- Backbone of a robot's head: it ties a touch screen, a small computer and a heavy tilting tablet to the frame. Datum: centre of the stud pattern, (across, up), mm.
- Behind: four 14 mm studs with M6 threads at (±62, ±36); computer, M3 at (±38, 0); plastic housing, 3.5 mm screws at (±74, ±52).
- In front: an 11.6-inch screen is taped on.
- Tablet hinge, in front: M5 screws from behind at (0, -84) and (±34, -84), with 4 mm locating pins at (±17, -84).
- A screen cable passes at (0, 48).
- Someone leaning on the tablet puts 25 N m into this part at the hinge. The tablet's top edge, 215 mm from the tilt axis, should hardly move.
- Housing inside: 292 x 188.
- 2,000 a year.

Everything bolts to one plane, so this is a flat laser-cut plate, 168 x 156 mm, zinc plated. It reaches down to 93 mm below the centre for the hinge but only 63 mm up.

Stiffness sets the thickness. The hinge sits 48 mm below the lower studs, and that overhang bends when someone leans on the tablet. So does the plate between the lower and upper studs, 72 mm apart, because slim studs hardly keep it from turning. At 5 mm thick, 25 N m turns the hinge by 3.3 milliradians in the overhang and 1.7 between the studs, which together is 1.1 mm at the tablet's top edge. At 3 mm thick it would be about 5 mm, and the tablet would feel loose. Stress is only about 40 MPa, so S235 is enough.

The pins' holes are 4.2 mm, so they locate the hinge while its three screws are started from behind, and still go in by hand. The cable's 9 mm hole takes a snap-in bushing, because a laser-cut edge would chafe it.

The part in CadQuery (millimetres):

```python
"""Screen plate."""

import cadquery as cq

STUDS = [(sx * 62, sy * 36) for sx in (-1, 1) for sy in (-1, 1)]
SCREEN_PLATE = (168, 156, 6)
SCREEN_PLATE_T = 5
PLATE_SCREWS = [(sx * 74, sy * 52) for sx in (-1, 1) for sy in (-1, 1)]
HINGE_S = (-93, -75)
HINGE_SCREWS, DISPLAY_SCREWS = [(y, sum(HINGE_S) / 2) for y in (-34, 0, 34)], [(-38, 0), (38, 0)]
HINGE_DOWELS, DOWEL_D = [(y, sum(HINGE_S) / 2) for y in (-17, 17)], 4
BUSHING_D = 9
SCREEN_LEAD = (0, 48)
CLEAR = {2.9: 3.4, 3: 3.4, 3.5: 4, 4: 4.5, 5: 5.5, 6: 6.6, 8: 9}

width, height, corner_r = SCREEN_PLATE

plate = (
    cq.Workplane("XY", origin=(0, HINGE_S[0], 0))
    .box(width, height, SCREEN_PLATE_T, centered=(True, False, False))
    .edges("|Z")
    .fillet(corner_r)
    .faces(">Z")
    .workplane(origin=(0, 0, 0))
    .pushPoints(STUDS)
    .hole(CLEAR[6])
    .pushPoints(PLATE_SCREWS)
    .hole(CLEAR[4])
    .pushPoints(DISPLAY_SCREWS)
    .hole(CLEAR[3])
    .pushPoints(HINGE_SCREWS)
    .hole(CLEAR[5])
    .pushPoints(HINGE_DOWELS)
    .hole(DOWEL_D + 0.2)
    .pushPoints([SCREEN_LEAD])
    .hole(BUSHING_D)
)

result = plate
```
